- Safety catch inside a hatch latch: props the latch shut until a finger presses it.
- Datum: its pivot, a 3 mm steel pin; o outward, h up. It sits in a slot of the latch 18 mm wide.
- Shut, it stands on a fixed ledge 16.35 mm from the pivot, which spans 72.5° to 64.7° below the outward horizontal. At the ledge's inner end a round shoulder, 3.9 in radius about o 1, h -15, stops the foot.
- A spring, 4 mm outside and 3.2 inside, pushes it outward at h 10.7. The spring's other end is on the latch at o -12.3, and its fitted length is about 7.5 mm.
- The latch's wall behind it, at o -6.15 and up to h 7.4, ends the press after about 10°.
- If someone lifts the boat by its lid, the catch takes about 100 N from pivot to ledge.
- Salt water, sand, cold fingers. Twelve a boat, 7,200 a year.

This catch is a strut first and a button second. Its foot is a short flat, square to the line from the pivot and 16.3 out at its ends, so it slides off the ledge without lifting the latch and leaves about 0.05 of play. The 100 N runs through the pivot, so a pull on the lid does not press the catch open.

Foot and ledge overlap by 6.8°, or 1.9 mm. Pressing the head swings the foot clear after about 7° of the 10° available.

The body is 17.4 wide in the 18 slot. A rib 6 wide and 1 high stiffens its outer face. A small tapered stud on the back centres the spring.

Acetal slides on the ledge and the pin without grease, and hardly swells in water. At 7,200 a year it is injection moulded. The pin's hole, 3.15 at its narrowest, is left by two drafted cores that meet in the middle, so nothing is drilled.

CAD program (CadQuery, mm):

```python
"""Latch clip. A rocker whose foot props the latch shut; pressing its head swings the foot off the ledge.

X runs along the pin, Y outward (o) and Z up (h). The pivot is at Y 4, Z 22, not at the origin.
"""

import math
import cadquery as cq

DRAFT, LEAST_DRAFT = 1, 0.6
LATCH_GAP = 18
CLIP_PIVOT = (4, 22)
PIN_D = 3
STRUT = 16.3
SPRING_H = 32.7
CLIP_BACK = -0.8
SPRING_D = 4


def round_corners(wire, corners):
    for x, y, r in corners:
        corner = min(wire.Vertices(), key=lambda v: (v.Center() - cq.Vector(x, y, 0)).Length)
        wire = wire.fillet2D(r, [corner])
    return wire


def outline(corners):
    """A polygon whose corners (x, y, radius) are rounded."""
    wire = cq.Wire.makePolygon([cq.Vector(c[0], c[1], 0) for c in corners], close=True)
    return round_corners(wire, [c for c in corners if len(c) > 2])


def prism(wire, length, draft):
    """The outline extruded along X from the YZ plane, narrowing by the draft with sharp corners."""
    end = wire.offset2D(-length * slope(draft), "intersection")[0].moved(cq.Location(cq.Vector(0, 0, length)))
    solid = cq.Solid.makeLoft([wire, end], True)
    return cq.Workplane(obj=solid.moved(cq.Location(cq.Plane.named("YZ"))))


def cone(d, length, draft, start, way):
    """A round peg of diameter d at its start, narrowing by the draft."""
    return cq.Workplane(
        obj=cq.Solid.makeCone(d / 2, d / 2 - length * slope(draft), length, cq.Vector(*start), cq.Vector(*way))
    )


def waisted(d, half, at):
    """A hole left by two drafted core pins that meet in the middle."""
    wide = d + 2 * half * slope(LEAST_DRAFT)
    return [cone(wide, half, LEAST_DRAFT, (k * half, *at), (-k, 0, 0)) for k in (-1, 1)]


def slope(angle):
    return math.tan(math.radians(angle))


def polar(centre, r, angle):
    return centre[0] + r * math.cos(math.radians(angle)), centre[1] + r * math.sin(math.radians(angle))


CLIP_RIB = 6, 1  # width, height

heel, toe = polar(CLIP_PIVOT, STRUT, -71.5), polar(CLIP_PIVOT, STRUT, -63.5)
side = outline([heel, toe, (10.6, 14), (7.2, 25, 20), (1.9, 35), (CLIP_BACK, 35), (CLIP_BACK, 28), (1, 25.6), (1, 20), (7.4, 15), (9.1, 11)])
spine = outline([(9.6, 14.5), (9.6 + CLIP_RIB[1], 15), (7.6 + CLIP_RIB[1], 25.5, 20), (2.2 + CLIP_RIB[1], 34.4, 1), (1.5, 34.4), (6, 24)])

p = (
    prism(side, LATCH_GAP / 2 - 0.3, 0.5)
    .union(prism(spine, CLIP_RIB[0] / 2, 3))
    .cut(cone(2.6, LATCH_GAP / 2 - 1.2, DRAFT, (LATCH_GAP / 2, 2.2, 29), (-1, 0, 0)))
    .mirror("YZ", union=True)
)
for core in waisted(PIN_D + 0.15, LATCH_GAP / 2, CLIP_PIVOT):
    p = p.cut(core)
p = p.union(cone(SPRING_D - 1.5, 1.4, 15, (0, CLIP_BACK + 0.2, SPRING_H), (0, -1, 0)))  # centres the spring's outer end, on the catch's back

result = p
```
